This plate carries a full-size test pattern that a contact aligner copies into positive resist, leaving 5 µm dots of several shapes standing at spacings from 5 to at least 40 µm. Measured from the plate's centre, it fits a nest 127.1 to 127.6 mm square as a standard mask 126.6 ±0.2 mm square and 2.3 ±0.1 mm thick; a vacuum groove seals on its back between 43 and 58 mm out, and a centred 100 mm wafer presses on its front. Each test area is at least 10 mm across and at least 3 mm inside the wafer's rim, with its dot shape readable under a loupe. Light is 250 to 436 nm, vacuum contact may load the plate with 0.2 bar carried only at the rim, and it is washed in solvents and in sulfuric acid with peroxide. The need is 2,000 a year.

Light down to 250 nm rules out ordinary glass, so the plate is quartz glass, cut, ground, lapped and polished flat on both faces. At 2.3 mm, 0.2 bar over the full side gives 0.287 × 0.02 × 126.6² / 2.3² = 17 MPa, under the 30 MPa I allow. Chamfers of 0.5 mm and 1 mm corner radii guard against chips.

The pattern is a sputtered and etched film, 90 nm of chromium under 20 nm of oxide, so the wafer lies almost directly on the quartz. Sixteen 13 mm arrays at 15 mm pitch give four shapes by four spacings. Their farthest corner is 45.6 mm from the centre, 4.4 mm inside the wafer's rim. A solid 2 mm symbol names each column's shape.

The 77 mm clear field ends 38.5 mm from the centre, so opaque film hides the vacuum groove. The corners stay bare over 6 mm legs, where the coating fixture holds the plate.

The part in CadQuery (millimetres):

```python
"""Mask."""

from math import cos, radians
import cadquery as cq

SIDE = 126.6
THICK = 2.3
CORNER_R = 1
CHAMFER = 0.5  # round both faces, against chips
CHROMIUM = 0.00009  # bonds to the quartz and blocks the light
OXIDE = 0.00002  # brown chromium oxide over it, against reflection
FILM = CHROMIUM + OXIDE
FIELD = 77  # clear square inside the opaque border
BARE_CORNER = 6  # legs of the triangles that the coating fixture shades; their ragged edges are straight here
ARRAY = 13
ARRAY_PITCH = 15
FIRST_X, FIRST_Y = -18, -20.5  # middle of the lower left array
KEY = 2  # the symbol that names each column's dot shape
KEY_Y = -30
SHAPES = [(0, 1, 0), (6, 1, 0), (4, 1 / cos(radians(45)), 45), (3, 1 / cos(radians(30)), 0)]
SPACES = [0.005, 0.0125, 0.025, 0.05]  # between dots, one a row
COLUMNS = [FIRST_X + i * ARRAY_PITCH for i in range(len(SHAPES))]
ROWS = [FIRST_Y + i * ARRAY_PITCH for i in range(len(SPACES))]

mask = (
    cq.Workplane("XY")
    .box(SIDE, SIDE, THICK, centered=(True, True, False))
    .edges("|Z")
    .fillet(CORNER_R)
    .faces("<Z or >Z")
    .edges()
    .chamfer(CHAMFER)
)

# The film, at its true thickness
border = (
    cq.Sketch()
    .rect(SIDE - 2 * CHAMFER, SIDE - 2 * CHAMFER)
    .vertices()
    .chamfer(BARE_CORNER - 2 * CHAMFER)
    .reset()
    .rect(FIELD, FIELD, mode="s")
)
film = cq.Workplane("XY", origin=(0, 0, THICK)).placeSketch(border).extrude(FILM)

# Each array is drawn as the square that its dots fill
arrays = (
    cq.Workplane("XY", origin=(0, 0, THICK))
    .pushPoints([(x, y) for x in COLUMNS for y in ROWS])
    .rect(ARRAY, ARRAY)
    .extrude(FILM)
)
film = film.union(arrays)

for x, (corners, across, turn) in zip(COLUMNS, SHAPES):
    key = cq.Workplane("XY", origin=(x, KEY_Y, THICK)).transformed(rotate=(0, 0, turn))
    if corners:
        key = key.polygon(corners, KEY * across)
    else:
        key = key.circle(KEY / 2)
    film = film.union(key.extrude(FILM))

result = mask.union(film)
```
